- Joins a side rail to the end of a cross tube in the upper frame of a gait trainer for children.
- Left and right corners are both needed: 200 pieces a year.
- Datum: where the two axes cross, at 90°.
- The rail is a coated 35 mm tube and runs straight through.
- The cross tube is 45 mm across, coated, and ends 22 mm from the rail's axis.
- An 8 mm vertical pin, 50 mm long, passes through each tube: one at the datum, one 38 mm along the cross tube.
- Along the rail, other parts begin 43 mm ahead of the datum and 48 mm behind it. The rear one is a clamp that can be set 12 mm further forward.
- The rail brings 116 Nm, which twists the cross tube.
- Children and staff touch it; it is wiped with disinfectant.

Two round sockets of different size meet at a right angle. Milled from solid, most of the block would become chips, so I cast it in A356 by the lost-wax process, then bore the sockets and ream the pin holes.

The rail's barrel is 54 mm across and 70 mm long, so it ends 35 mm either side of the datum. The clamp sets that length: at its front setting it begins 36 mm behind the datum, which leaves 1 mm. A 76 mm barrel would foul it there by 2 mm. The branch is 53 mm across and reaches 54 mm out. It holds 32 mm of cross tube: 116 Nm / 22.5 mm / 4,520 mm² = 1.1 MPa in the bond.

Bores of 35.3 and 45.3 mm clear the coated tubes. The branch wall is 3.85 mm, and as much metal stays between the two bores. Outer edges are rounded, 3 mm on the barrel and 1.5 mm on the branch.

The shape is symmetrical, so one casting turned round serves both corners.

The part in OpenSCAD (millimetres):

```openscad
// Corner fitting.

$fn = 96;
eps = 0.01;

TOP_X = 228;
TOP_D = 35;
CROSS_D = 45;
CROSS_L = 412;
CORNER_D = 54;
CORNER_L = 70;
BRANCH_D = 53;
BRANCH_L = 54;
CORNER_PIN = 38;
SLIP = 0.3;  // a coated tube in its fitting

// A centred rod along z with both rims rounded.
module rod(d, l, r) {
    rotate_extrude()
        intersection() {
            offset(r) offset(delta = -r) square([d, l], center = true);
            translate([0, -l / 2 - 1]) square([d, l + 2]);
        }
}

// A hole that runs from the origin against the z axis.
module drill(d, depth) {
    translate([0, 0, -depth]) cylinder(d = d, h = depth + eps);
}

// A hole that runs both ways from the origin.
module drill_across(d, length) {
    cylinder(d = d, h = length + 2 * eps, center = true);
}

// The corner fitting without its pin holes.
module corner_casting() {
    difference() {
        union() {
            rotate([90, 0, 0]) rod(CORNER_D, CORNER_L, 3);
            translate([-BRANCH_L / 2, 0, 0])
                rotate([0, -90, 0]) rod(BRANCH_D, BRANCH_L, 1.5);
        }
        rotate([90, 0, 0]) drill_across(TOP_D + SLIP, CORNER_L);
        translate([-BRANCH_L, 0, 0])
            rotate([0, -90, 0])
                drill(CROSS_D + SLIP, BRANCH_L - (TOP_X - CROSS_L / 2) + 0.5);
    }
}

difference() {
    corner_casting();
    for (x = [0, -CORNER_PIN])
        translate([x, 0, 0]) drill_across(8, CORNER_D);
}
```
